A push rod turns the lift shaft of a model tractor through this piece, which also raises the right side of the hitch. Datum: shaft axis, 0.3 outside the bearing's face; x rearward with the lift level, z outward; mm.

- Shaft: 6 in diameter, ends at z 7. A flat 2.5 from the axis faces forward and up at 45°, with an M3 thread through it at z 3.5.
- Lift rod: pivot at x 25, level with the shaft. The rod lies inboard, its face at z -0.3. A brass sleeve 5 in diameter and 6 long, with an 8 mm flange, comes from outside and ends at z -0.9.
- Push rod: ball 7 in diameter on a neck of 4.4, 15 behind and 15 above the shaft. Neck foot at z 8, ball centre 3.5 further out; M3 screw.
- Loads: 10 N at the lift rod; up to 105 N at the ball if the servo stalls.
- Swing: 14° down to 45° up. 30 a year.

All main forces run parallel to one plane, so the piece is printed flat and solid in PETG, with its layers in that plane.

The ball needs the most care. At 105 N its insert, 8 mm long, presses on the plastic with 105 / (4 × 8) + 6 × 105 × 7.5 / (4 × 8²) = 22 MPa. The lever is therefore 7 mm thick, and a boss brings the seat to 8.6 mm, so the whole insert is held.

The arm to the lift rod is 5 mm thick. With the sleeve's 6 mm, that leaves 0.1 mm play under the flange, and the arm swings freely. Its eye is reamed to 5.1 mm.

The hub is 14 mm in diameter and 7 mm long. Its D-shaped bore fits the shaft's flat and takes the torque; an M3 × 10 screw through the shaft holds the hub in place. The screw's head sits on a flat cut 6 mm from the axis, clear of arm and lever.

CAD program (OpenSCAD, mm):

```openscad
// Lift crank.

$fn = 96;

EPS = 0.01;
M3_CLEAR = 3.4;
INSERT_D = 4;
BALL_INSERT_L = 8;  // M3 x 8 under the balls, whose screws a stalled servo loads sideways
PLAY = 0.2;  // on the diameter, between the ball's neck and its seat
LEAD_IN = 0.4;
GLUE_GAP = 0.05;
SLEEVE_HOLE = 5.1;
SEAT_DEPTH = 0.6;
BALL_NECK_D = 4.4;
// a flat clocks each arm, a screw through it holds the arm
ROCKSHAFT_FLAT = 2.5;
FLAT_ANGLE = 135;
HUB_SPOT_FACE = 6;
D_BORE = 6.15;
ARM_SCREW_L = 10;
LINK_T = 5;
EYE_R = 4.5;
ARM_HUB_R = 7;
ARM_HUB_L = 7;
LIFT_ARM = 25;
LEVER = [15, 15];
LEVER_EYE_R = 5.5;

CRANK_SEAT = [LEVER[0], -LEVER[1], BALL_INSERT_L + SEAT_DEPTH];


// A hole that goes down from the origin; mouth is the diameter of a 90 degree countersink.
module drill(d, depth, mouth = 0) {
    translate([0, 0, -depth])
        cylinder(d = d, h = depth + EPS);
    if (mouth > 0)
        translate([0, 0, -(mouth - d) / 2])
            cylinder(d1 = d, d2 = mouth + 2 * EPS, h = (mouth - d) / 2 + EPS);
}

// A hole with a lead-in.
module bore(d, depth) {
    drill(d, depth, d + 2 * LEAD_IN);
}

// A shallow seat that locates a sleeve or a ball, over the hole of its insert.
module seat(d, depth) {
    drill(d, SEAT_DEPTH, d + LEAD_IN);
    drill(INSERT_D, depth);
}

// Two eyes joined by their tangents.
module lever(r0, r1, length) {
    hull() {
        circle(r0);
        translate([length, 0]) circle(r1);
    }
}

// The screw through a lift arm's hub, square to the shaft's flat.
module arm_screw() {
    rotate([0, 0, -FLAT_ANGLE])
        translate([HUB_SPOT_FACE, 0, ARM_HUB_L / 2])
            rotate([0, 90, 0])
                children();
}

module d_profile() {
    difference() {
        circle(d = D_BORE);
        rotate(-FLAT_ANGLE)
            translate([ROCKSHAFT_FLAT + GLUE_GAP, -D_BORE / 2])
                square(D_BORE);
    }
}

module arm() {
    difference() {
        union() {
            linear_extrude(LINK_T)
                lever(ARM_HUB_R, EYE_R, LIFT_ARM);
            cylinder(r = ARM_HUB_R, h = ARM_HUB_L);
            rotate([0, 0, -atan2(LEVER[1], LEVER[0])])
                linear_extrude(ARM_HUB_L)
                    lever(ARM_HUB_R, LEVER_EYE_R, norm(LEVER));
            translate([CRANK_SEAT[0], CRANK_SEAT[1], 0])
                cylinder(r = EYE_R, h = CRANK_SEAT[2]);
        }
        translate(CRANK_SEAT)
            seat(BALL_NECK_D + PLAY, CRANK_SEAT[2] + EPS);

        // The D-shaped bore, and the screw's hole with its spot face
        translate([0, 0, -EPS])
            linear_extrude(ARM_HUB_L + 2 * EPS)
                d_profile();
        translate([0, 0, -EPS])
            cylinder(r1 = D_BORE / 2 + LEAD_IN + EPS, r2 = ROCKSHAFT_FLAT,
                     h = D_BORE / 2 + LEAD_IN - ROCKSHAFT_FLAT + EPS);
        arm_screw() {
            translate([-ARM_HUB_R, -ARM_HUB_R, 0])
                cube([2 * ARM_HUB_R, 2 * ARM_HUB_R, ARM_HUB_R]);
            drill(M3_CLEAR, ARM_SCREW_L + 0.5);
        }
        translate([LIFT_ARM, 0, LINK_T])
            bore(SLEEVE_HOLE, LINK_T + EPS);
    }
}

arm();
```
